The shell spreads a knee drive's push over the front of a patient's shin: at 80 N m peak, 92 mm below the knee, that is 870 N. Shins are up to 110 mm wide and get 10 mm of padding all round inside the shell, a 50 mm strap closes the back of the leg and passes in front of the shell, and a bracket ahead of it clamps both through two sleeve nuts, 16 mm apart on a level line 10 mm above the shell's middle, with 8 mm barrels and flat 15 mm heads under the padding. Hired equipment gets knocked and disinfected; 200 shells are needed a year.

A trough open at the back lets the leg in and leaves the strap to close it. Inside it is 134 mm wide: 110 mm of shin, 20 mm of padding and 4 mm to spare.

At 200 a year a mould isn't worth its price for so plain a shape. The blank is cut from 3 mm sheet of aluminium 5052-H32, bent cold round a simple former and anodised. The sheet is tough enough for knocks, and its smooth face wipes clean.

The front has a 30 mm flat, so the nuts clamp on a level face. From there the sheet turns through two bends of 52 mm inside radius, close to a shin's curve, into straight sides of 22 mm that keep the leg from rolling out.

A height of 96 mm spreads the 870 N: over the full 110 mm of a wide shin that is about 0.08 MPa. The sheet has to hold that spread by itself. The bracket backs only the flat, so 40 mm of shin on either side bears on a free wing: 316 N at a lever of 20 mm, or 6.3 N m. In a section of 96 x 3 mm that is 44 MPa. ABS yields at about 40, so its wings would open and leave the push to the front of the shinbone. The aluminium yields at about 190 MPa, and its wings give by only about 0.2 mm. The price is weight: 185 g a shell, where ABS would weigh 73.

The two holes are 8.5 mm for the 8 mm barrels. Corners are rounded to 10 mm and all edges smoothed before anodising, since they lie near skin.

CAD program (OpenSCAD, mm):

```openscad
// Shin shell, lying on its front: x runs across the shin, y up the leg and z to the rear. The origin is the middle of the flat's outer face.

$fn = 192;

CUFF_FLAT = 30;
CUFF_T = 3;  // aluminium 5052-H32: the wings beside the flat bend at 44 MPa, too much for ABS
SHIN_SLOT = [48, 8.5];
SHIN_CUFF_Z = -92;
SHIN_CUFF_R = 52;
SHIN_CUFF_H = 96;
SHIN_BRACKET_Z = -82;

WING = CUFF_FLAT - 8;  // straight length beyond each bend
CORNER_R = 10;
SHIN_CUFF_SCREWS = [for (x = [-8, 8]) [x, SHIN_BRACKET_Z - SHIN_CUFF_Z]];

bend_z = CUFF_T + SHIN_CUFF_R;
top = bend_z + WING;
eps = 1;

// Section across the shin, bounded by bends of radius r and upright sides.
module trough(r) {
    hull() {
        for (x = [-1, 1] * CUFF_FLAT / 2)
            translate([x, bend_z]) circle(r);
        translate([-CUFF_FLAT / 2 - r, bend_z]) square([CUFF_FLAT + 2 * r, r]);
    }
}

// The shell seen from the side, with the wings' corners rounded.
module side() {
    hull() {
        for (y = [-1, 1] * (SHIN_CUFF_H / 2 - CORNER_R))
            translate([y, top - CORNER_R]) circle(CORNER_R);
        translate([-SHIN_CUFF_H / 2, -eps]) square([SHIN_CUFF_H, eps + bend_z]);
    }
}

module shin_shell() {
    difference() {
        intersection() {
            rotate([90, 0, 0])
                linear_extrude(SHIN_CUFF_H + 2 * eps, center = true)
                    difference() {
                        trough(SHIN_CUFF_R + CUFF_T);
                        trough(SHIN_CUFF_R);
                    }
            rotate([90, 0, 90])
                linear_extrude(CUFF_FLAT + 2 * (bend_z + eps), center = true)
                    side();
        }
        for (p = SHIN_CUFF_SCREWS)
            translate([p[0], p[1], -eps])
                cylinder(d = SHIN_SLOT[1], h = CUFF_T + 2 * eps);
    }
}

shin_shell();
```
